A tiny motor drives a toy's gear train through this pinion at 10,000 rpm, with at most 0.08 mN m. Its plain steel shaft is 0.8 mm across and stands 2.85 mm out of the motor's face, our datum. The pinion turns a moulded wheel of 57 teeth, module 0.3, 20° pressure angle and profile shift −0.45, whose 1.5 mm face lies from 1.2 to 2.7 mm above the datum, 9.75 mm from the shaft's axis; the stage must reduce by about 7:1. It must stay on without glue, and 100,000 are needed a year.

A ratio near 7:1 from 57 teeth calls for 8 teeth, 7.125:1. So few would be undercut at the root, so the profile is shifted by +0.45. That matches the wheel and keeps the centre distance at 0.3 × 65 / 2 = 9.75 mm.

The tooth force is only 0.08 / 1.2 = 0.07 N, so moulded acetal is ample, and it runs quietly on a moulded wheel. The teeth are 1.9 mm long and overlap the wheel's face at both ends.

The grip is the harder part, because only 0.6 mm of plastic lies between bore and tooth root. A full press might split it. The bore is therefore barely tight at 0.787 mm, and three flat lands in it are 0.06 mm tight on the diameter. They yield first.

A collar 3.2 mm across and 0.8 mm thick sits toward the motor. It takes the gate, which keeps the scar off the teeth.

The model, in CadQuery:

```python
"""Pinion. Its z starts at the collar's end, 0.15 mm out from the motor's face, and runs away from the motor."""

import math
import cadquery as cq

GRIP = 0.04                         # a light press, on the diameter; the round of the bore takes a third of it
FINE = 0.3
SHIFT = 0.45
FACE = 1.5
PINION_TOOTH = (0.9, 1.15)          # addendum and dedendum, in modules
PINION_TEETH = 8
MOTOR_SHAFT_D = 0.8
COLLAR_D = 3.2


def gear_face(module, teeth, shift):
    """Involute teeth of 20 degrees, the first on the x axis. The backlash comes off the wheels, so that the pinions keep long teeth."""
    pitch, pressure = module * teeth / 2, math.radians(20)
    addendum, dedendum = PINION_TOOTH
    base, root, tip = pitch * math.cos(pressure), pitch + module * (shift - dedendum), pitch + module * (shift + addendum)

    def half_tooth(r):
        roll = math.acos(min(base / r, 1))
        at_pitch = module * (math.pi / 2 + 2 * shift * math.tan(pressure)) / (2 * pitch)
        return at_pitch + math.tan(pressure) - pressure - math.tan(roll) + roll

    def spot(r, angle):
        return (r * math.cos(angle), r * math.sin(angle))

    radii = (base, (2 * base + tip) / 3, tip)
    outline = cq.Workplane("XY").moveTo(*spot(root, -half_tooth(base)))
    for k in range(teeth):
        middle = 2 * math.pi * k / teeth
        up, down = ([spot(r, middle + side * half_tooth(r)) for r in radii] for side in (-1, 1))
        feet = [spot(root, middle + side * half_tooth(base)) for side in (-1, 1)]
        if k > 0:
            outline = outline.lineTo(*feet[0])
        outline = (
            outline.lineTo(*up[0])
            .threePointArc(up[1], up[2])
            .lineTo(*down[2])
            .threePointArc(down[1], down[0])
            .lineTo(*feet[1])
        )
    return outline.close()


collar = cq.Workplane("XY").circle(COLLAR_D / 2).extrude(0.8)
toothed = gear_face(FINE, PINION_TEETH, SHIFT).extrude(FACE + 0.4).translate((0, 0, 0.8))

# the bore is only just tight; three lands in it grip the shaft, and yield before the hub would split
lands = cq.Workplane("XY").polygon(3, 2 * (MOTOR_SHAFT_D / 2 - 0.03) / math.cos(math.pi / 3)).extrude(3)
bore = cq.Workplane("XY").circle((MOTOR_SHAFT_D - GRIP / 3) / 2).extrude(3).intersect(lands)

result = collar.union(toothed).cut(bore)
```
